At each end of a pool robot's sealed case a motor shaft comes out into the water, at 2 m depth. This part closes the case there and carries the motor, its shaft seals and the pump duct.

Datum: the motor's front face, on the shaft axis, positive toward the water. The motor weighs 390 g and gives up to 0.23 N m. It has a 17.5 mm pilot, 4.5 long, a 6 mm shaft and two M4 holes, 29 mm apart on the horizontal, 6 mm deep; the screws are M4 x 8 with a seal under the head. Two 6 x 16 x 7 lip seals go in from the motor's side. The case's end face is at 6 mm, with a 42.8 mm bore, opened to 45.8 for 2.8 mm of depth to take a 42 x 2 O-ring. Its four screw holes lie at 37 mm radius, 38.6° above and below the horizontal on each side. The duct's foot is a ring with a 42.8 mm bore, 2.5 mm thick, on the same screws. The propeller's 22 mm drum starts at 28 mm. 80,000 a year.

Lip seals last only if the shaft runs true in them. So the motor's pilot and the 16 mm seal seat are bored from the same side in one set-up, after moulding. PBT with 30% glass takes up little water, so those bores keep their size.

The seals stand one behind the other from 5 to 19 mm and stop against a 2.5 mm end wall with a 7 mm hole for the shaft. The motor's pilot ends 0.5 mm behind them, so water pressure can't push them out.

A 42.6 mm spigot enters the case. In the 45.8 mm seat it leaves 1.6 mm for the 2 mm O-ring, a 20% squeeze. The 3 mm flange has four ears for the screws, and a 2.5 mm rim beyond it centres the duct.

The wall under the motor screws is also 3 mm, so M4 x 8 screws reach 5 mm into the motor. The seal housing forms a rounded nose about 20 mm across, in line with the propeller's drum, so the water runs on smoothly.

The model, in build123d:

```python
"""Gland. z runs along the shaft toward the water, with the motor's front face at z = 78; x is horizontal and y is up."""

import functools
import math
from build123d import *

WALL = 3
SIGNS = (-1, 1)
CLEAR_SMALL = 3.2
MOTOR_X = 78
MOTOR_BOSS = (17.5, 4.5)
MOTOR_SCREWS = 29
SHAFT_D = 6
SEAL, SEAL_X = (6, 16, 7), 83  # DIN 3760 A; two in a row, packed with waterproof grease between their lips
TUBE_R = 25.2
TUBE_END = 84
GLAND_R = 21.3
GLAND_END = 99.5
DUCT_FOOT_X = TUBE_END + WALL
DUCT_FOOT_T = 2.5
GUARD_BARS = 28
DUCT_SCREW_R, DUCT_ANGLES = 37, [half + s * 3 * 360 / GUARD_BARS for half in (0, 180) for s in SIGNS]


def tan(degrees):
    return math.tan(math.radians(degrees))


def polar(r, degrees):
    return r * math.cos(math.radians(degrees)), r * math.sin(math.radians(degrees))


def turned(profile, at=Plane.XY, arc=360):
    """A profile of (radius, height) or (radius, height, corner radius), revolved about the normal of a plane."""
    with BuildPart() as body:
        with BuildSketch(Plane.XZ) as section:
            Polygon(*[p[:2] for p in profile], align=None)
            for p in profile:
                if len(p) == 3:
                    fillet(section.vertices().sort_by_distance((p[0], p[1], 0))[0], p[2])
        revolve(axis=Axis.Z, revolution_arc=arc)
    return body.part.moved(Location(at))


def post(x, y, z0, z1, d, draft=1.0):
    """A boss or a cored hole: d across at z1, growing toward its root at z0."""
    return turned([(0, z0), (d / 2 + abs(z1 - z0) * tan(draft), z0), (d / 2, z1), (0, z1)], Plane((x, y, 0)))


def outline(points, radius=0.0):
    """A polygon with rounded corners; a third number at a point is that corner's own radius."""
    if sum(a[0] * b[1] - a[1] * b[0] for a, b in zip(points, [*points[1:], points[0]])) < 0:
        points = points[::-1]
    with BuildSketch() as sketch:
        Polygon(*[p[:2] for p in points], align=None)
        for p in points:
            if r := (p[2] if len(p) == 3 else radius):
                fillet(sketch.vertices().sort_by_distance((p[0], p[1], 0))[0], r)
    return sketch.face()


def raised(face, z0, z1, draft=1.0, at=Plane.XY):
    """An outline at z0, extruded to z1 and drawing in by the draft."""
    with BuildPart() as body:
        extrude(face, amount=abs(z1 - z0), dir=(0, 0, 1), taper=draft)
        if z1 < z0:
            mirror(about=Plane.XY, mode=Mode.REPLACE)
    return body.part.moved(Location(at.offset(z0)))


def block(x0, x1, y0, y1, z0, z1, radius=0.0, draft=1.0):
    """A rib, pad or pocket with its root at z0."""
    return raised(outline([(x0, y0), (x1, y0), (x1, y1), (x0, y1)], radius), z0, z1, draft)


def duct_screws():
    """Where a duct and its gland are screwed on, seen along the jet."""
    return [polar(DUCT_SCREW_R, angle) for angle in DUCT_ANGLES]


@functools.cache
def make_gland():
    """Shuts one end of the case. The motor's pilot and the seals' seat are bored in one set-up, so that they run true to each other."""
    floor, pilot_r, seat, back = MOTOR_X + WALL, MOTOR_BOSS[0] / 2, SEAL[1] / 2, SEAL_X + 2 * SEAL[2]
    rim = DUCT_FOOT_X + DUCT_FOOT_T
    profile = [(pilot_r + 0.4, MOTOR_X), (GLAND_R - 0.6, MOTOR_X), (GLAND_R - 0.05, MOTOR_X + 1.2), (GLAND_R, TUBE_END), (TUBE_R, TUBE_END),
               (TUBE_R - 0.05, DUCT_FOOT_X), (GLAND_R, DUCT_FOOT_X), (GLAND_R - 0.05, rim - 0.5), (GLAND_R - 0.5, rim), (GLAND_R - 2.5, rim),
               (GLAND_R - 2.6, floor), (seat + 2.4, floor), (seat + 2.2, GLAND_END, 1.5), (SHAFT_D / 2 + 0.5, GLAND_END), (SHAFT_D / 2 + 0.55, back),
               (seat, back), (seat, SEAL_X + 0.8), (seat + 0.4, SEAL_X), (pilot_r, SEAL_X), (pilot_r, MOTOR_X + 0.4)]
    with BuildPart() as gland:
        add(turned(profile))
        add([block(GLAND_R + 0.3, DUCT_SCREW_R + 4.5, -4.5, 4.5, TUBE_END, DUCT_FOOT_X, 3).rotate(Axis.Z, angle) for angle in DUCT_ANGLES])
        add([post(x, y, DUCT_FOOT_X + 1, TUBE_END - 1, CLEAR_SMALL) for x, y in duct_screws()], mode=Mode.SUBTRACT)
        add([post(s * MOTOR_SCREWS / 2, 0, MOTOR_X - 1, floor, 4.2) for s in SIGNS], mode=Mode.SUBTRACT)
    return gland.part


result = make_gland()
```
